- Last gear of a floor robot's wheel drive. It turns the wheel's axle at 87 rpm with 0.15 N·m, 0.6 at peak.
- Needed: 100,000 a year, two per robot.
- Heights along the axle, 0 at the lower face of the gear before it.
- Axle: steel, 5 across up to -1.6, tapering to 4.5 at -1.0, then knurled to 4.7 over the crests, ending at 9 with a 0.4 chamfer.
- A ball bearing ends at -1.8; its inner ring is 6.9 across and must be held there.
- Driving pinion: acetal, 13 teeth, module 0.7, shift +0.3, 17.85 away, heights 3.5 to 9. Ratio 38:13.
- Below that pinion, on the same shaft, a wheel of 13.0 radius turns at heights 0 to 3.5.
- Case: 14.8 inner radius round the axle, cover at 9.5.
- Greased and closed.

At peak the teeth see 0.6 N·m over a 13.3 mm pitch radius, 45 N. I give them 5 mm of face, from height 4 to 9, which starts half a millimetre above the neighbour's wheel. Moulded PA6 runs well against the acetal pinion.

Below the teeth only a hub fits: 17.85 less 13.0 leaves 4.85 mm of radius, and the hub takes 4. A narrower nose, 6.6 mm across, reaches down to the bearing and bears on its inner ring alone.

The bore is 4.42 mm, so the knurl bites over 7.1 mm of length. At peak the grip carries 0.6/0.00225 = 267 N on about 100 mm², or 2.7 MPa. The bore's mouth opens to 5.3 mm in a cone, which clears the axle's shoulder and guides the gear on.

A ring 3 mm deep is cored out of the upper face. It leaves a 2 mm web and a rim of about 1.8 mm under the teeth, so the gear cools evenly and stays round.

The model, in CadQuery:

```python
"""Axle gear."""

from math import acos, cos, degrees, pi, radians, sin, tan
import cadquery as cq

DRAFT = 1.0
WHEEL_STAGES = [(0.5, 12, 26), (0.5, 14, 36), (0.6, 12, 42), (0.7, 13, 38)]  # module, pinion, wheel
SHIFT, THINNING = 0.3, 0.12  # profile shift; each tooth is thinned by this, in modules
GEAR_Z = 3.6
GEAR_LENGTH = 9
AXLE_D = 5
AXLE_BEARINGS = (-12.5, -3.2)
AXLE_END_D = 4.5


def polar(angle, radius):
    return radius * cos(radians(angle)), radius * sin(radians(angle))


def teeth(plane, module, count, shift=0.0):
    """Involute teeth of 20 degrees, with a gap on -x."""
    angle, pitch = radians(20), module * count / 2
    base, tip, root = pitch * cos(angle), pitch + module * (0.95 + shift), pitch - module * (1.25 - shift)

    def half(r):
        roll = acos(min(base / r, 1))
        return degrees((pi / 2 + 2 * shift * tan(angle) - THINNING) / count + tan(angle) - angle - tan(roll) + roll)

    flank = (root, (root + tip) / 2, tip)
    for k in range(count):
        middle = 360 * k / count + 180 + 180 / count
        rise = [polar(middle - half(r), r) for r in flank]
        fall = [polar(middle + half(r), r) for r in flank[::-1]]
        plane = plane.lineTo(*rise[0]) if k else plane.moveTo(*rise[0])
        plane = plane.threePointArc(*rise[1:]).lineTo(*fall[0]).threePointArc(*fall[1:])
    return plane.close()


def turned(profile):
    """A body of revolution from (radius, z)."""
    return cq.Workplane("XZ").polyline(profile).close().revolve(360, (0, 0, 0), (0, 1, 0))


HIGH = 4

mouth, bore = AXLE_BEARINGS[1] + 5 - GEAR_Z, (AXLE_END_D - 0.08) / 2
slope = tan(radians(DRAFT))
module, _, count = WHEEL_STAGES[3]

wheel = teeth(cq.Workplane("XY", origin=(0, 0, HIGH)), module, count, -SHIFT).extrude(GEAR_LENGTH - HIGH)
hub = turned([
    (0, mouth),
    (6.6 / 2 + mouth * slope, mouth),
    (6.6 / 2, 0),
    (8 / 2 - HIGH * slope, 0),
    (8 / 2, HIGH),
    (0, HIGH),
])

gear = (
    wheel.union(hub)
    .cut(turned([(4.4, GEAR_LENGTH), (10.4, GEAR_LENGTH), (10.1, HIGH + 2), (4.7, HIGH + 2)]))
    .cut(turned([(0, mouth), (AXLE_D / 2 + 0.15, mouth), (bore, mouth + 3.3), (bore, GEAR_LENGTH), (0, GEAR_LENGTH)]))
)

result = gear
```
